Painted and machined work is held by a steel clamp spindle, and this piece keeps the steel off it.
- Datum: the flat lower face of the spindle's head. That face is 7.6 mm across, inside a 2 mm rounded edge.
- The head widens to nearly 13 mm at 6 mm up. Above it is a plain 8 mm shank, and the thread starts 13.5 mm up.
- The tip must stay on the head when the spindle is lifted or slid.
- Thrust on the work: up to 1.7 kN. The clamp's travel is short, so the tip may give no more than 1 mm.
- The clamp's base is 14.7 mm from the spindle's axis at its closest.
- Cutting oil, 0 to 60 °C; 20,000 a year.

A soft, thick pad would swallow the clamp's short travel, so I use a thin layer of hard rubber: CR of 90 Shore A, which also stands oil. Under the head it is 3 mm thick, with a flat face 12 mm across. At 1.7 kN that is 15 MPa on the work. I estimate 0.65 mm of squeeze, to be tested together with marking.

To keep it on, the rubber is moulded round the primed head and closes over the shank behind it. The outside is a double cone, 17 mm at its widest and 12 mm at both ends. The widest circle lies near the head's rim, where the rubber needs its width, and the mould parts there, so both halves draw off freely.

The tip is 15.5 mm tall and ends 1 mm below the thread. The mould seals on that plain shank, and no rubber runs into the thread.

CAD program (FreeCAD, mm):

```python
"""Tip. Z = 0 is its flat lower face, 3 mm below the datum, the lower face of the spindle's head."""

import FreeCAD as App
import Part
from FreeCAD import Vector

HEAD_R = 0.5
SPINDLE_D = 8
SPINDLE_L = 56
SPINDLE_CHAMFER = 0.7
TIP_Z, TIP_H, TIP_BELT_Z, TIP_D, TIP_END_D = 9.5, 15.5, 8.5, 17, 12
SPINDLE_HEAD_D, SPINDLE_HEAD_H, SPINDLE_FACE_D, SPINDLE_FACE_R = 13, 6, 11, 2  # a rounded cone that fills the tip
TIP_PAD = 3  # the rubber under the head; 1700 N squeeze it by 0.65
SPINDLE_Z = TIP_Z + TIP_PAD + SPINDLE_HEAD_H


def edges_at(shape, z):
    """The edges centred at height z."""
    return [e for e in shape.Edges if abs(e.CenterOfMass.z - z) < 1e-4]


def make_spindle():
    shaft = Part.makeCylinder(SPINDLE_D / 2, SPINDLE_L)
    shaft = shaft.makeChamfer(SPINDLE_CHAMFER, edges_at(shaft, SPINDLE_L))
    head = Part.makeCone(SPINDLE_FACE_D / 2, SPINDLE_HEAD_D / 2, SPINDLE_HEAD_H, Vector(0, 0, -SPINDLE_HEAD_H))
    head = head.makeFillet(SPINDLE_FACE_R, edges_at(head, -SPINDLE_HEAD_H))
    head = head.makeFillet(HEAD_R, edges_at(head, 0))
    return shaft.fuse(head).removeSplitter()


def tip_cones():
    lower = Part.makeCone(TIP_END_D / 2, TIP_D / 2, TIP_BELT_Z)
    upper = Part.makeCone(TIP_D / 2, TIP_END_D / 2, TIP_H - TIP_BELT_Z, Vector(0, 0, TIP_BELT_Z))
    return lower.fuse(upper).removeSplitter()


cones, spindle = tip_cones(), make_spindle()
tip = cones.cut(spindle.translated(Vector(0, 0, SPINDLE_Z - TIP_Z)))

result = tip
Part.show(result)
```
